Shaft of a wheel motor: 2.7 N m continuous, 7.5 N m peak, 3000 rpm. Datum: the inner face of the 6003 bearing; positions in mm along the axis.

- Encoder disc, bore 8: −113 to −106.
- Brake hub, bore 14, 5 mm key, 8 N m: −82 to −62.
- Bearing 6002, bore 15: −58 to −49.
- Magnet ring, bore 51, bonded: −36 to −6.
- Bearing 6003, bore 17: 0 to 10.
- Lip seal for a 15 mm shaft: 18 to 25.
- Pinion, bore 10, 3 mm key, pitch diameter 25.5: 74.5 to 86.
- Bearing 608, bore 8: 87 to 94.

The encoder, brake and 6002 go on from the negative end; the 6003, pinion and 608 from the positive end. The gear side runs in grease. 200 a year.

Diameters fall from the middle outward, so each part slides past the smaller seats to its own. The largest, a 55 mm collar at −6 to −3, stops the magnet ring. The shaft is one piece of C45, 207.5 mm long, turned from each end on centres so that all seats share one axis.

At peak the pinion's teeth push with 7.5/0.01275 = 590 N. The bearing beyond it keeps the 10 mm seat from bending like a 75 mm cantilever. Torsion there is 38 MPa, before the key seat's notch is counted.

The small key is the weak point. Alone it would see 1500 N on 5 × 1.2 mm, or 250 MPa. The pinion's seat is therefore ground 0.03 mm oversize, and the press fit shares the torque.

Bearing seats are ground 0.01 mm oversize, because their inner rings turn with the shaft. The seal's track is ground too, so that the lip lasts. The key seats are milled.

The part in build123d (millimetres):

```python
"""Rotor shaft."""

from collections import namedtuple
from build123d import *

CASE_X = (38, 87)
STATOR_X = (-34, -8)
MAGNET_X = (STATOR_X[0] - 2, STATOR_X[1] + 2)
SEAT = 0.01
BONDED = 0.03
GEAR_TIGHT = (0.03, 0.03, 0.05)  # press fits of keyed gears: the first is this shaft's pinion, the others sit on other shafts


def outline(points, holes=(), plane=Plane.XY):
    """A polygon of (x, y) or (x, y, corner radius), less round holes (x, y, d)."""
    with BuildSketch() as sketch:
        Polygon(*[p[:2] for p in points], align=None)
        for p in points:
            if len(p) > 2 and p[2]:
                fillet(sketch.vertices().sort_by_distance((*p[:2], 0))[0], p[2])
        for x, y, d in holes:
            with Locations((x, y)):
                Circle(d / 2, mode=Mode.SUBTRACT)
    return plane * sketch.sketch


def turned(profile):
    """The half section (r, z) of a round piece."""
    return outline(profile, plane=Plane.XZ)


KeySeat = namedtuple("KeySeat", "shaft width height length deep z")  # DIN 6885 A, on the +x side of a shaft
KEY_FIT = 0.02  # the seat is narrower than its key (P9)


def key_seat(key):
    with BuildSketch(Plane.YZ.offset(key.shaft / 2 - key.deep)) as slot:
        with Locations((0, key.z)):
            SlotOverall(key.length, key.width - KEY_FIT, rotation=90)
    extrude(slot.sketch, key.deep + 1, mode=Mode.SUBTRACT)


def stepped(steps, start):
    """A shaft's half section from (diameter, end) steps, with a lead-in on every end that a part slides over."""
    points, z = [(0, start)], start
    for k, (d, end) in enumerate(steps):
        before, after = steps[k - 1][0] if k else 0, steps[k + 1][0] if k + 1 < len(steps) else 0
        points += [(d / 2 - 0.4, z), (d / 2, z + 0.4)] if d > before + 1.4 else [(d / 2, z + 0.5 * (d > before + 0.9))]
        points += [(d / 2, end - 0.4), (d / 2 - 0.4, end)] if d > after + 0.9 else [(d / 2, end)]
        z = end
    return points + [(0, z)]


ROTOR_SEATS = [(15 + SEAT, -58, -49), (17 + SEAT, 0, 10), (15, 10, 74.5), (10 + GEAR_TIGHT[0], 74.5, CASE_X[1]), (8 + SEAT, CASE_X[1], CASE_X[1] + 7)]  # ground: bearings, seal, pinion, and the bearing beyond it


def rotor_profile(stock=0):
    rear, front, seal, pinion, tip = [(d + 2 * stock, end) for d, _, end in ROTOR_SEATS]
    return stepped([(7.97, -103), (13.97, ROTOR_SEATS[0][1]), rear, (20, MAGNET_X[0]), (51 - BONDED, MAGNET_X[1]), (55, -3), (22, 0), front, seal, pinion, tip], -113.5)


BRAKE_KEY, PINION_KEY = KeySeat(14, 5, 5, 16, 3, -71), KeySeat(10, 3, 3, 8, 1.8, 80.5)

with BuildPart() as shaft:
    revolve(turned(rotor_profile()), Axis.Z)
    key_seat(BRAKE_KEY)
    key_seat(PINION_KEY)

result = shaft.part
```
